We need the mount for the lift motor of a SCARA arm, 120 a year. With the elbow axis as origin and x toward the tool, the motor's axis is at (100, -22.5) and the driven pulley's at (175, 0). The motor and its brake, 0.65 kg, hang below the mount, shaft up; the flange is 40 mm square with a 30 mm pilot and two M4 screws on a 46 mm circle at 45° and 225°.

The mount lies on a machined face with M4 threads at (134, -1) and (134, -21), and 4 mm pins standing 5 mm proud at (130, -11) and (143, -11). It must shift 1.5 mm either way along x to tension the belt, which pulls up to 56 N. Under the mount, near x = 106, the brake's side passes a turning pulley by only 1.5 mm in y. A bearing of 24 mm radius surrounds (175, 0). Indoor use.

The narrow gap beside the brake decides this plate. Two screws in slots would let it swivel during tensioning: 3° would already move the brake's side by about 1.5 mm at x = 106, and it would touch the pulley.

So a third slot, milled 4.06 mm wide, runs over both pins. Its 0.06 mm of play over their 13 mm spacing allows 0.26°, or about 0.15 mm at the brake. The slot is open at the plate's end, where a closed one would leave a wall of only 0.5 mm. The plate is lowered over the pins with its motor; there is no room beside the motor to slide it on.

The rest is cut by laser from 5 mm steel, thick enough for the motor's M4 threads and as deep as the pins stand proud. The screws' slots are 5.5 mm wide with 3 mm between end centres. A 30.3 mm hole takes the pilot. The plate narrows from 49.5 mm at the motor to a 35 mm tongue over the screws, and stops at x = 147, short of the bearing.

The part in build123d (millimetres):

```python
"""Lift motor plate."""

import math
from functools import cache
from build123d import *

CUT = Mode.SUBTRACT
UNIT = {"x": Vector(1, 0, 0), "y": Vector(0, 1, 0), "z": Vector(0, 0, 1)}
CENTRE = ((0, 0),)


def polar(r, angle, about=(0, 0)):
    return about[0] + r * math.cos(math.radians(angle)), about[1] + r * math.sin(math.radians(angle))


def bolt_circle(d, angles, about=(0, 0)):
    """Places on a circle: at the angles given, or so many at even steps."""
    return [polar(d / 2, a, about) for a in ([360 * k / angles for k in range(angles)] if isinstance(angles, int) else angles)]


def rounds(d, at=CENTRE):
    with BuildSketch() as s, Locations(*at):
        Circle(d / 2)
    return s.sketch


def slots(width, travel, at, angle=0):
    with BuildSketch() as s, Locations(*at):
        SlotCenterToCenter(travel, width, rotation=angle)
    return s.sketch


def outline(points, r=0):
    """A polygon, with its corners rounded if r is given."""
    turn = sum(a[0] * b[1] - b[0] * a[1] for a, b in zip(points, [*points[1:], points[0]]))
    with BuildSketch() as s:
        Polygon(*(points if turn > 0 else points[::-1]), align=None)
        if r:
            fillet(s.vertices(), r)
    return s.sketch


def plane_at(level, along):
    """Sketch plane across an axis; its coordinates are the two other axes in the order x, y, z."""
    return {"x": Plane.YZ.offset(level), "y": Plane.XZ.offset(-level), "z": Plane.XY.offset(level)}[along]


def pad(sketch, start, end, along="z", mode=Mode.ADD, taper=0):
    faces = (plane_at(start, along) * sketch).faces()
    way = UNIT[along] * math.copysign(1, end - start)
    extrude([f if f.normal_at().dot(way) > 0 else -f for f in faces], abs(end - start), taper=taper, mode=mode)


def pocket(sketch, start, end, along="z", taper=0):
    pad(sketch, start, end, along, CUT, taper)


def bore(d, start, end, at=CENTRE, along="z"):
    pocket(rounds(d, at), start, end, along)


MOTORS = {
    60: dict(long=70, pilot=50, pilot_h=3, circle=70, shaft=14, step=17, out=30, ear=6, core=32),
    40: dict(long=52, pilot=30, pilot_h=2.5, circle=46, shaft=8, step=10, out=25, ear=5, core=20),
}
MOTOR_BOLTS = {60: bolt_circle(MOTORS[60]["circle"], (45, 135, 225, 315)), 40: bolt_circle(MOTORS[40]["circle"], (45, 225))}
LIFT_MOTOR_AT = (100, -22.5)
MOTOR_PLATE_T = 5
HOLDER_LUGS = [(134, -1), (134, -21)]
LIFT_PLATE = [(79, -43.5), (121, -43.5), (127, -29), (147, -29), (147, 6), (79, 6)]
GUIDE_PINS, GUIDE_PIN, GUIDE_PLAY = [(130, -11), (143, -11)], (4, 12), 0.06  # the lift motor's plate slides on them, and can't swivel
TENSION, TENSION_SLOT = 3, 5.5


def motor_bolts_at(centre):
    return [(centre[0] + x, centre[1] + y) for x, y in MOTOR_BOLTS[40]]


def motor_plate(plan, motor, screws):
    """Carries a 40 mm motor; the slots tension its belt."""
    with BuildPart() as p:
        pad(outline(plan, 4), 0, MOTOR_PLATE_T)
        bore(MOTORS[40]["pilot"] + 0.3, 0, MOTOR_PLATE_T, [motor])
        bore(4, 0, MOTOR_PLATE_T, motor_bolts_at(motor))
        pocket(slots(TENSION_SLOT, TENSION, screws), 0, MOTOR_PLATE_T)
    return p.part


GUIDE_SLOT = (GUIDE_PIN[0] + GUIDE_PLAY, 2 * math.dist(*GUIDE_PINS) + TENSION)  # about the second pin, so that it is open at the plate's end


@cache
def make_lift_motor_plate():
    with BuildPart() as p:
        add(motor_plate(LIFT_PLATE, LIFT_MOTOR_AT, HOLDER_LUGS))
        pocket(slots(*GUIDE_SLOT, GUIDE_PINS[1:]), 0, MOTOR_PLATE_T)
    return p.part


result = make_lift_motor_plate()
```
